Inside an outdoor charger cabinet, this deck parts the AC room below from the converter room above, where the air reaches 60 °C, and carries a 160 kg converter rack; 500 are needed a year. From the cabinet's middle (x to the right, y to the rear), the side walls' inner faces lie at x = ±453 mm, the corner faces cross where x and y add up to 817, and two rails 25 mm wide run from wall to wall directly under the deck at y = ±162 to ±187. The rack's sides stand at x = ±222 from y = -295 to 155, with M6 bolts at (±237, 120) that are reached only from above; cables pass in grommets for 40 mm holes at (410, ±240) and at x = -180, -125, -45 and 10 on y = 294, and a sponge strip 8 mm thick needs an upright face at y = -405.

The rails take the rack's weight, so the deck itself can be light: 2 mm galvanised sheet, laser-cut and folded. At the rear the sheet has to bridge a gap, as the rack ends 7 mm before the rail. With a quarter of the weight, 390 N, on each rear foot and some 38 mm of sheet sharing it, the bending stress is about 110 N/mm², roughly half of that at which such sheet commonly yields.

Its four straight sides turn down by 25 mm. These flanges stiffen the edges, give the side walls a weld face and give the front sponge its land. The side flanges have notches 27 mm wide, through which the 25 mm rails reach the walls.

At the corners flat ears run on into the hollow corner posts and stop about 3 mm short of the corner faces. Without them hot air could pass round the deck's ends.

A thread in 2 mm sheet would hold an M6 bolt by only two pitches, and nobody can reach a loose nut below. The two rack bolts therefore get clinch nuts, in 8.7 mm holes.

The model, in build123d:

```python
"""Lower deck, drawn upside down: z = 0 is its top face, the flanges point to +z, and x runs to the cabinet's left."""

import math
from build123d import *

WIDTH = 910
HALF = WIDTH / 2
SHEET = 2
STOUT = 3
INNER = HALF - SHEET
DECK_FLANGE = 25
DECK_Y, DECK_SIDE, DECK_END, DECK_CUT = 405, 320, 320, 37
CROSS_D = 25
PANEL_Y = 190
PLATE = STOUT
CROSS_Y = PANEL_Y - PLATE
BULKHEAD_Y = -300
BULKHEAD_T = 5
RACK_HALF = 222
RACK_L = 450
RACK_Y0 = BULKHEAD_Y + BULKHEAD_T
RACK_SCREW_X = RACK_HALF + 15
RACK_FOOT = 190
FEEDER_TAPS = (-180, -125, -45, 10)
WIRE_HOLE_X, WIRE_HOLE_Y, BUSH_HOLE = 410, -240, 40  # harness ways through the decks
FRONT_WAY = (WIRE_HOLE_X, WIRE_HOLE_Y)
REAR_WAY = (WIRE_HOLE_X, -WIRE_HOLE_Y)
Z = Vector(0, 0, 1)


def corners(w, h, x=0, y=0):
    return [(x - w / 2, y - h / 2), (x + w / 2, y - h / 2), (x + w / 2, y + h / 2), (x - w / 2, y + h / 2)]


def outline(points):
    return Face(Wire.make_polygon([Vector(p) for p in points]))


def left_of(way):
    return Vector(-way.Y, way.X)


def folded(points, t, r=None):
    """Section of a folded sheet. The points are the sharp corners of one face; the metal lies to their left; r is the inside radius."""
    r, points = r or t, [Vector(p) for p in points]
    ways = [(b - a).normalized() for a, b in zip(points, points[1:])]
    edges, ends = [], []
    for shift in (0, t):
        start = last = points[0] + left_of(ways[0]) * shift
        for corner, a, b in zip(points[1:], ways, ways[1:]):
            turn = math.copysign(1, a.cross(b).Z)
            radius = r + t if turn > 0 else r
            centre = corner - a * radius * math.tan(math.radians(a.get_angle(b)) / 2) + left_of(a) * radius * turn
            arc = [centre - left_of(w) * (radius * turn - shift) for w in (a, (a + b).normalized(), b)]
            if (arc[0] - last).length > 1e-6:
                edges.append(Edge.make_line(last, arc[0]))
            edges.append(Edge.make_three_point_arc(*arc))
            last = arc[2]
        end = points[-1] + left_of(ways[-1]) * shift
        if (end - last).length > 1e-6:
            edges.append(Edge.make_line(last, end))
        ends.append((start, end))
    return Face(Wire(edges + [Edge.make_line(p, q) for p, q in zip(*ends)]))


def pan(points, t, height, sides=None):
    """A tray on z = 0 with the outside sizes given (counter-clockwise), its sides folded up at an inside radius of t."""
    points, n = [Vector(p) for p in points], len(points)
    sides = range(n) if sides is None else sides
    ways = [(points[(k + 1) % n] - points[k]).normalized() for k in range(n)]

    def inset(by):
        moved = []
        for k in range(n):
            a, b, da, db = ways[k - 1], ways[k], by * ((k - 1) % n in sides), by * (k in sides)
            moved.append(points[k] + (b * da - a * db) / a.cross(b).Z)
        return moved

    base, rim = inset(2 * t), inset(t + 0.2)
    extrude(outline(base), amount=t, dir=Z)
    for k in sides:
        way = ways[k]
        a, b = base[k] + way * t / 4 * ((k - 1) % n in sides), base[(k + 1) % n] - way * t / 4 * ((k + 1) % n in sides)
        across = Plane(a, x_dir=-left_of(way), z_dir=-way)
        extrude(across * folded([(0, 0), (2 * t, 0), (2 * t, height)], t), amount=(b - a).length, dir=way)
        before = (a - rim[k]).dot(way) * ((k - 1) % n in sides)  # neighbouring sides close up above the corner's relief
        after = (rim[(k + 1) % n] - b).dot(way) * ((k + 1) % n in sides)
        if before or after:
            wall = across.offset(before) * outline([(t, 3 * t), (2 * t, 3 * t), (2 * t, height), (t, height)])
            extrude(wall, amount=(b - a).length + before + after, dir=way)


def drill(spots, d, plane=Plane.XY, reach=2500):
    """Round holes square to the plane, as far as reach to both sides of it."""
    discs = [plane * Pos(*spot) * Face(Wire.make_circle(d / 2)) for spot in spots]
    extrude(Sketch(discs), amount=reach, both=True, mode=Mode.SUBTRACT)


def rounded(w, h, r):
    face = outline(corners(w, h))
    return face.fillet_2d(r, face.vertices()) if r else face


def clipped(w, h, cut):
    face = outline(corners(w, h))
    return face.chamfer_2d(cut, cut, face.vertices())


def windows(spots, w, h, r=2, plane=Plane.XY, reach=2500):
    """Rectangular openings square to the plane."""
    extrude(Sketch([plane * Pos(*spot) * rounded(w, h, r) for spot in spots]), amount=reach, both=True, mode=Mode.SUBTRACT)


AC_WIRE_HOLES = [(x, PANEL_Y + 104) for x in FEEDER_TAPS]
LOWER_DECK_HOLES = [(-x, y) for x, y in (FRONT_WAY, REAR_WAY, *AC_WIRE_HOLES)]  # this deck lies with its flanges down
RACK_BOLTS = [(s * RACK_SCREW_X, RACK_Y0 + RACK_L / 2 + RACK_FOOT) for s in (-1, 1)]


def deck(cable_holes, back=DECK_Y):
    side = [(DECK_END, -DECK_Y), (INNER, -DECK_SIDE), (INNER, DECK_SIDE), (DECK_END, back)]
    with BuildPart() as tray:
        pan(side + [(-x, y) for x, y in side[::-1]], SHEET, DECK_FLANGE, (1, 3, 5, 7))
        ears = Pos(0, (back - DECK_Y) / 2) * clipped(2 * INNER - 4 * SHEET, back + DECK_Y - 4 * SHEET, DECK_CUT)  # they keep the hot air from coming round
        extrude(ears, amount=SHEET, dir=Z)
        drill(cable_holes, BUSH_HOLE)
    return tray.part


with BuildPart() as tray:
    add(deck(LOWER_DECK_HOLES))
    drill(RACK_BOLTS, 8.7)  # clinch nuts M6
    windows(corners(2 * INNER, 2 * CROSS_Y - CROSS_D), 5 * SHEET, CROSS_D + 2, 0)  # the cross rails pass here

result = tray.part
```
